An optical encoder, 35 mm across, is screwed to the end of a motor's shaft. Its body has to be kept from turning, yet must follow the shaft's small sideways errors, or its own bearing suffers. Design the link between body and motor.

From the shaft's axis: the body has M2 threads at (±13, 0) in pads 5 mm across. The motor has two posts, 5.5 mm across, at (0, ±21) with M2.5 threads. Posts and pads face each other, with the link between. The encoder's 12 mm hub passes through the middle. The link lies inside a 49.5 mm bore; in front of it there are 2.5 mm for screw heads.

Aim for at least 500 Nm/rad against turning and at most 200 N/mm sideways. The zero must be adjustable by 4 degrees each way. 40,000 a year, warm and dry.

Turning and sideways motion load the link differently, and thin arms can tell them apart. When the body tries to turn, its pads at (±13, 0) move along Y and the posts' ears move along X. So the four arms at the pads run along Y and the four at the ears along X. Turning then pulls and pushes them lengthwise, where they are stiff, and a sideways shift bends one set of four.

The plate is hard 301 stainless strip, 0.3 mm thick, pierced and blanked in a die. Each arm is 0.8 mm wide and lies beside a slit of 1.2 mm. I estimate 1000 Nm/rad against turning, and 100 and 145 N/mm sideways; both are to be tested.

A 14 mm hole clears the hub. The ears' slots let the plate swing 4 degrees each way before the M2.5 screws are tightened. At 48 mm long it fits the bore.

The model, in build123d:

```python
"""Spring plate. Fitted without preload, it lets the encoder follow the shaft (100 and 145 N/mm sideways) and holds it against turning (1000 N m/rad); the slots trim its zero."""

import math
from build123d import *

CLEAR = {2: 2.4, 2.5: 2.9, 3: 3.4}  # clearance holes, ISO 273 medium
MOUNT_R = 21
SPRING_T, SPRING_W, SPRING_L, SPRING_BORE, SPRING_EAR_W, SPRING_EAR_R, ZERO_SWING = 0.3, 31.2, 35.6, 14, 8.6, 24, 4
ARM_W, ARM_SLIT, ENCODER_ARM, MOUNT_ARM, SPRING_PAD = 0.8, 1.2, 12.5, 13.5, 5.2  # each arm ends so far from the middle of its side
ENCODER_SCREW_R = 13


def tan(degrees):
    return math.tan(math.radians(degrees))


def spring_plate_outline():
    """A stiff middle, with four slender arms along Y to the encoder's two pads and four along X to the two ears on the motor's posts."""
    arm, pad = SPRING_W / 2 - ARM_W, SPRING_PAD / 2
    edge = [(ENCODER_SCREW_R - pad, pad), (arm, pad), (arm, ENCODER_ARM), (arm - ARM_SLIT, ENCODER_ARM), (arm - ARM_SLIT, pad + ARM_SLIT), (ENCODER_SCREW_R - pad - ARM_SLIT, pad + ARM_SLIT)]
    with BuildSketch() as slit:
        Polygon(*[(x, -y) for x, y in edge], *reversed(edge), align=None)
        fillet(slit.vertices(), 0.5)
    with BuildSketch() as sketch:
        Rectangle(SPRING_W, SPRING_L)
        Rectangle(SPRING_EAR_W, 2 * SPRING_EAR_R)
        fillet(sketch.vertices(), 1)
        Circle(SPRING_BORE / 2, mode=Mode.SUBTRACT)
        with PolarLocations(0, 2):
            add(slit.sketch, mode=Mode.SUBTRACT)
        with PolarLocations(SPRING_L / 2 - ARM_W - ARM_SLIT / 2, 2, start_angle=90):
            SlotOverall(2 * MOUNT_ARM, ARM_SLIT, rotation=90, mode=Mode.SUBTRACT)
        with Locations((ENCODER_SCREW_R, 0), (-ENCODER_SCREW_R, 0)):
            Circle(CLEAR[2] / 2, mode=Mode.SUBTRACT)
        with Locations((0, MOUNT_R), (0, -MOUNT_R)):
            SlotCenterToCenter(2 * MOUNT_R * tan(ZERO_SWING), CLEAR[2.5], mode=Mode.SUBTRACT)
    return sketch.sketch


with BuildPart() as plate:
    extrude(spring_plate_outline(), amount=SPRING_T)

result = plate.part
```
